At each end of a sheathed heating element, this part brings the current out from the coil to a screw terminal. Datum: the outer face of the insulating bead that closes the tube.
- Current: 14.4 A continuous.
- The coil has a bore of 6 mm and needs 8 mm of overlap. It must begin at least 55 mm inside the datum, to keep the seal cool.
- Tube bore: 12.85 mm, packed with mineral powder.
- The bead is 16 mm long. It is slid on last, over the terminal, and has a hexagonal bore 8.3 mm across flats.
- Outside, an M5 nut with washer, 5.9 mm high, clamps a 2 mm copper link and up to two thin lugs. Tightening it must not twist the coil or the powder.
- 27,600 a year.

Tightening is the danger here: the pin ends in thin wire and packed powder. A hexagon 8 mm across flats therefore stands 5 mm out of the bead, where a second spanner holds it. It runs on 2.5 mm into the bead, and the bead still slides over it with 0.3 mm to spare.

Inside, a 6 mm shank fits the coil's bore and reaches 66 mm in. With 8 mm of overlap the coil begins 58 mm from the datum. Stainless steel carries little heat out along the pin, and its resistance hardly matters: even at the 4.5 mm neck, 14.4 A in 15.9 mm² is 0.9 A/mm².

Outside, the M5 end is 12 mm long. Nut and link take 7.9 mm, which leaves 4.1 mm for lugs. A neck 4.5 mm across and 1 mm long ends the thread at the hexagon.

At 27,600 a year the pin is cold headed: the end is reduced, the hexagon upset and the thread rolled, with almost no waste.

The part in OpenSCAD (millimetres):

```openscad
// Element pin. The cold end below z = 0; above it the M5 terminal, on a hexagon that a second spanner holds while the nut is tightened.

$fn = 96;

PIN_D = 5;
PIN_SHANK_D = 6;
PIN_SHANK = 66;
PIN_THREAD = 12;
// the hexagon, and its length outside and inside the bead
PIN_FLATS = 8;
PIN_COLLAR = 5;
PIN_KEY = 2.5;
// where the rolled thread runs out
PIN_NECK_D = 4.5;
PIN_NECK = 1;

module hexagon(flats, height) {
    cylinder(d = flats / cos(30), h = height, $fn = 6);
}

union() {
    // terminal: the thread, on a core as thick as the neck
    translate([0, 0, PIN_COLLAR + PIN_NECK])
        cylinder(d = PIN_D, h = PIN_THREAD - PIN_NECK);
    cylinder(d = PIN_NECK_D, h = PIN_COLLAR + PIN_THREAD);

    // cold end
    translate([0, 0, -PIN_SHANK])
        cylinder(d = PIN_SHANK_D, h = PIN_SHANK);

    translate([0, 0, -PIN_KEY])
        hexagon(PIN_FLATS, PIN_KEY + PIN_COLLAR);
}
```
